Job: the removable front cover of a driverless forklift, which also lets in cooling air. Heights are from the ground, y from the centreline.

Two steel posts stand behind it, y = ±(345 to 385), with M6 threads at y = ±365, heights 100, 325 and 925. The hood above is 850 wide and ends at 1,016. The flanks should line up with it.

A scanner hangs in each lower corner, outside y = ±395 and below 120. Both look out below 75, and nothing may enter that view.

A filter mat, 610 × 146 in a magnetic frame, clings to the back, centred at height 208. The fan behind draws about 150 m³/h. A snap-in pull, made for 2 mm sheet, needs a hole 96 × 38 at height 945.

Indoor dust and light knocks. 40 a year.

The filter holds by magnets, so the panel has to be steel. It is 1.9 mm DC01, laser-cut, bent and powder coated. Laser cutting makes all the vents without tools.

The face is 850 wide and runs from height 123 to 1,014, which leaves a 2 mm seam under the hood. A 24 mm flange down each side stiffens it.

The lowest screws sit at height 100, under that edge. Two tabs reach down to them and end at 82, above the scanners' view. They stop at y = ±388, beside the scanner bodies.

Air enters through three rows of slots, 22 high, each row split in three by 25 mm webs. The rows get shorter downward: 580, 540 and 500. All lie within the filter's outline. Together they open about 320 cm², so 150 m³/h passes at 1.3 m/s.

Six 6.6 mm holes take the screws, and the pull snaps into its own window.

The model, in build123d:

```python
"""Nose panel. Drawn facing +z: x runs across the truck, y up."""

from build123d import *

T2 = 1.9
CLEAR = {3: 3.4, 4: 4.5, 5: 5.5, 6: 6.6, 8: 9, 10: 11, 12: 13.5, 16: 17.5, 20: 22, 22: 22.5}  # clearance holes
SIDES = (-1, 1)  # right, left
hood_y = 425
skin_low = 135
nose_seam_z = 1015
pull_hole = (96, 38)
nose_pull_z = 945
nose_screw_y = 365
nose_screw_z = (100, 325, 925)
vent_rows = [(258, 290, 120), (208, 270, 102), (158, 250, 82)]  # height, half of the row, half of the middle slot
vent_height, vent_web = 22, 25
CUT = Mode.SUBTRACT


def outline(*corners):
    """A sketch through corners (x, y), or (x, y, radius) where they are round."""
    if sum(a[0] * b[1] - b[0] * a[1] for a, b in zip(corners, corners[1:] + corners[:1])) < 0:
        corners = corners[::-1]
    with BuildSketch() as sketch:
        Polygon(*[c[:2] for c in corners], align=None)
        for c in corners:
            if len(c) > 2 and c[2]:
                fillet(sketch.vertices().sort_by_distance((*c[:2], 0))[0], c[2])
    return sketch.sketch


def rectangle(x0, x1, y0, y1, r=0):
    return outline((x0, y0, r), (x1, y0, r), (x1, y1, r), (x0, y1, r))


def offset_path(points, t):
    """The points of an open path, moved t to its left."""
    normals = [Vector(a[1] - b[1], b[0] - a[0]).normalized() for a, b in zip(points, points[1:])]
    mitres = [(m + n) / (1 + m.dot(n)) for m, n in zip(normals[:1] + normals, normals + normals[-1:])]
    return [(p[0] + t * m.X, p[1] + t * m.Y) for p, m in zip(points, mitres)]


def folded(t, *points):
    """The section of a bent sheet that lies to the left of the path; a corner is (x, y, inside radius)."""
    left = [False] + [(b[0] - a[0]) * (c[1] - b[1]) > (b[1] - a[1]) * (c[0] - b[0]) for a, b, c in zip(points, points[1:], points[2:])] + [False]
    near = [(*p[:2], p[2] + t * turn) if len(p) > 2 else p for p, turn in zip(points, left)]
    far = [(*q, p[2] + t * (not turn)) if len(p) > 2 else q for p, q, turn in zip(points, offset_path(points, t), left)]
    return outline(*near, *far[::-1])


def pad(sketch, z0, z1, on=Plane.XY, mode=Mode.ADD):
    """Extrudes a sketch from z0 to z1 above a plane."""
    extrude(on.offset(z0) * sketch, z1 - z0, dir=on.z_dir, mode=mode)


def block(length, width, z0, z1, r=0, at=((0, 0),), on=Plane.XY, mode=Mode.ADD):
    for x, y in at:
        pad(rectangle(x - length / 2, x + length / 2, y - width / 2, y + width / 2, r), z0, z1, on, mode)


def boss(d, z0, z1, at=((0, 0),), on=Plane.XY, mode=Mode.ADD):
    with Locations(*[on.location * Pos(x, y, (z0 + z1) / 2) for x, y in at]):
        Cylinder(d / 2, abs(z1 - z0), mode=mode)


def holes(d, at=((0, 0),), z0=-200, z1=200, on=Plane.XY):
    boss(d, z0, z1, at, on, CUT)


def windows(*sizes, r=12):
    for x, y, width, height in sizes:
        block(width, height, -200, 200, r, [(x, y)], mode=CUT)


with BuildPart() as p:
    pad(folded(T2, (hood_y, -24), (hood_y, 0, 3), (-hood_y, 0, 3), (-hood_y, -24)), 1 - nose_seam_z, -skin_low + 12, Plane.XZ)
    for s in SIDES:
        pad(outline((s * 275, skin_low - 12), (s * 305, 82), (s * 388, 82, 6), (s * 388, skin_low - 12)), -T2, 0)
    holes(CLEAR[6], [(s * nose_screw_y, z) for z in nose_screw_z for s in SIDES], -9, 9)
    windows((0, nose_pull_z, *pull_hole), r=4)
    for z, row, middle in vent_rows:
        windows((0, z, 2 * middle, vent_height), *[(s * (row + middle + vent_web) / 2, z, row - middle - vent_web, vent_height) for s in SIDES], r=6)

result = p.part
```
